This piece closes the inner end of a toy robot's gear motor and fixes the motor to a flat side wall; measure from the output axis, with y up and z outward from that wall. Rivets come through the wall at x ±6, y 5.5 and 23.5, spread 4.4 mm barbs at z 2.3 and end at z 3.0, while the motor's case, 18 mm wide from y -9.5 to 20.4 with 1 mm walls, butts at z 4.2 and sends in four 1.6 mm tapping screws, through 4.1 mm tubes in its corners, at x ±6.5, y -7 and 17.9, with tips at z 0.6. A fixed 1 mm gear pin starts at y 6, z 2; its gear turns from z 4.3 with a gate mark at 2.6 mm radius, the motor's pinion turns from z 4.4 at x 0, y 15 with a gate mark of its own, two 1 mm wires come along the wall at y 13.4, from -x on the left motor and from +x on the right, and turn in at x -6.5, the wheel pushes up with 1.6 N at z 36.5, the drive twists with up to 48 mN m, and we need 40,000 a year.

The wheel tips the motor with 1.6 x 36.5 = 58 N mm. Over the 18 mm between the rivet rows that is a pull of only 3.2 N, so the layout matters more than strength.

Polycarbonate is stiff and shrinks little, which keeps the gear pin in place. The lid is injection moulded as a 1.2 mm cap standing on 3 mm pads: an ear, a bar for the lower rivets and two screw bosses. The gap between ear and bar lets the wires reach a 2.05 mm notch in the cap's edge.

Slots behind the lower rivets give their barbs room to spread. The screws cut into 1.3 mm pilots over 3.6 mm. The pin stands in a blind hole 1.02 mm wide and 2.2 mm deep. Two tapered lips, 0.8 mm high, centre the lid between the case walls, and a ring groove 0.4 mm deep clears the gear's gate mark.

The model, in CadQuery:

```python
"""Motor lid. The inner end: a plate that stands on an ear, a bar of rivet sockets and two screw bosses."""

import cadquery as cq

PITCH = 6
PLATE = 3
HOLE = 4
RECESS, RECESS_DEPTH = 4.9, 0.7  # the recess is a little small, so that its rim fills
MARK_DEPTH = 0.2
MOTOR_WIRE = 1
CASE_W = 18
CASE_BOTTOM = -9.5
CASE_TOP = 20.4
CASE_R = 2.5
EAR_Y, SOCKET_Y = 23.5, 5.5
LID_Z = 4.2
FIRST_ROOM_WALL = 1
LIP_T, LIP_H, LIP_PLAY, LIP_LEAD, FIT = 1.2, 0.8, 0.02, 10, 0.05
CASE_PILOT = 1.3
TUBE_D = 4.1
WIRE_Y = 13.4
WIRE_NOTCH_X = -5.6
SOCKET_BAR, EAR_WINDOW_Y, EAR_WINDOW_R = 7, 17.6, 1
PIN_BOSS = 3.2


def mesh_distance(module, pinion, wheel):
    return module * (pinion + wheel) / 2


FIRST_MESH = (0.3, 9, 51)
LAST_MESH = (0.4, 8, 22)
LAY_Y = mesh_distance(*LAST_MESH)
CAN_Y = LAY_Y + mesh_distance(*FIRST_MESH)
PIN_HOLE = 1.02
LAY_PIN_Z = 2
GATE_R = 2.6
GATE_WELL = 1.4
GATE_GROOVE = 0.4
LEAD_IN = 0.3
SIDES = (1, -1)


def level(z):
    return cq.Workplane("XY", origin=(0, 0, z))


def rounded_plate(width, height, radius, thickness, center):
    outline = cq.Sketch().rect(width, height).vertices().fillet(radius)
    return cq.Workplane("XY", origin=center).placeSketch(outline).extrude(thickness)


def rivet_hole():
    """The room of one rivet hole in a plate that lies from z = 0 to PLATE."""
    return rivet_mouth().union(level(PLATE - RECESS_DEPTH).circle(RECESS / 2).extrude(RECESS_DEPTH))


def rivet_mouth():
    """The same hole with a recess on its lower face only."""
    return level(0).circle(HOLE / 2).extrude(PLATE).union(level(0).circle(RECESS / 2).extrude(RECESS_DEPTH))


def at(points, tool):
    shape = tool.val()
    return cq.Workplane("XY").pushPoints(points).eachpoint(lambda loc: shape.moved(loc))


def across(count):
    return [(k - (count - 1) / 2) * PITCH for k in range(count)]


SCREW_X = CASE_W / 2 - CASE_R
CASE_SCREWS = [(s * SCREW_X, y) for y in (CASE_TOP - CASE_R, CASE_BOTTOM + CASE_R) for s in SIDES]
EAR_HOLES = [(x, EAR_Y) for x in across(3)]
SOCKETS = [(s * PITCH, SOCKET_Y) for s in SIDES]


def lips(wall):
    """Two lips that centre the lid between the case's walls and screw tubes."""
    inset = wall + LIP_PLAY + LIP_T / 2
    return (
        level(LID_Z)
        .pushPoints([(0, CASE_TOP - inset), (0, CASE_BOTTOM + inset)])
        .rect(2 * (SCREW_X - TUBE_D / 2 - LIP_PLAY), LIP_T)
        .extrude(LIP_H, taper=LIP_LEAD)
    )


def barb_ways():
    """Behind each socket of the lid, room for a rivet's two barbs."""
    return (
        level(PLATE - RECESS_DEPTH)
        .pushPoints(SOCKETS)
        .slot2D(RECESS, HOLE, 90)
        .extrude(LID_Z - PLATE + RECESS_DEPTH)
    )


ear_top, ear_foot = EAR_Y + PITCH / 2, CASE_TOP - 2 * CASE_R
ear = rounded_plate(CASE_W, ear_top - ear_foot, CASE_R, PLATE, (0, (ear_top + ear_foot) / 2, 0)).cut(
    rounded_plate(SOCKET_BAR, CASE_R, EAR_WINDOW_R, PLATE, (0, EAR_WINDOW_Y, 0))
)
socket_bar = rounded_plate(CASE_W, SOCKET_BAR, CASE_R, PLATE, (0, SOCKET_Y, 0))
screw_bosses = level(0).pushPoints(CASE_SCREWS[2:]).circle(CASE_R).extrude(PLATE)

wire_notch = rounded_plate(
    CASE_W / 2,
    2 * MOTOR_WIRE + FIT,
    MOTOR_WIRE / 2,
    LID_Z - PLATE,
    (WIRE_NOTCH_X - CASE_W / 4, WIRE_Y, PLATE),
)
cap = (
    rounded_plate(CASE_W, CASE_TOP - CASE_BOTTOM, CASE_R, LID_Z - PLATE, (0, (CASE_TOP + CASE_BOTTOM) / 2, PLATE))
    .cut(wire_notch)
    .edges("|Z")
    .edges(
        cq.selectors.BoxSelector(
            (-CASE_W / 2 - 0.1, WIRE_Y - 2 * MOTOR_WIRE, PLATE),
            (-CASE_W / 2 + 0.1, WIRE_Y + 2 * MOTOR_WIRE, LID_Z),
        )
    )
    .chamfer(LEAD_IN)
)

result = (
    cap.union(ear)
    .union(socket_bar)
    .union(screw_bosses)
    .union(lips(FIRST_ROOM_WALL))
    .cut(at(EAR_HOLES, rivet_hole()))
    .cut(at(SOCKETS, rivet_mouth()))
    .cut(barb_ways())
    .cut(level(0).pushPoints(CASE_SCREWS).circle(CASE_PILOT / 2).extrude(LID_Z))
    .cut(level(LAY_PIN_Z).center(0, LAY_Y).circle(PIN_HOLE / 2).extrude(LID_Z))
    # room for the pinion's gate
    .cut(level(LID_Z).center(0, CAN_Y).circle(PIN_BOSS / 2).extrude(-MARK_DEPTH))
    # and a ring groove for the first gear's
    .cut(
        level(LID_Z)
        .center(0, LAY_Y)
        .circle(GATE_R + GATE_WELL / 2)
        .circle(GATE_R - GATE_WELL / 2)
        .extrude(-GATE_GROOVE)
    )
)
```
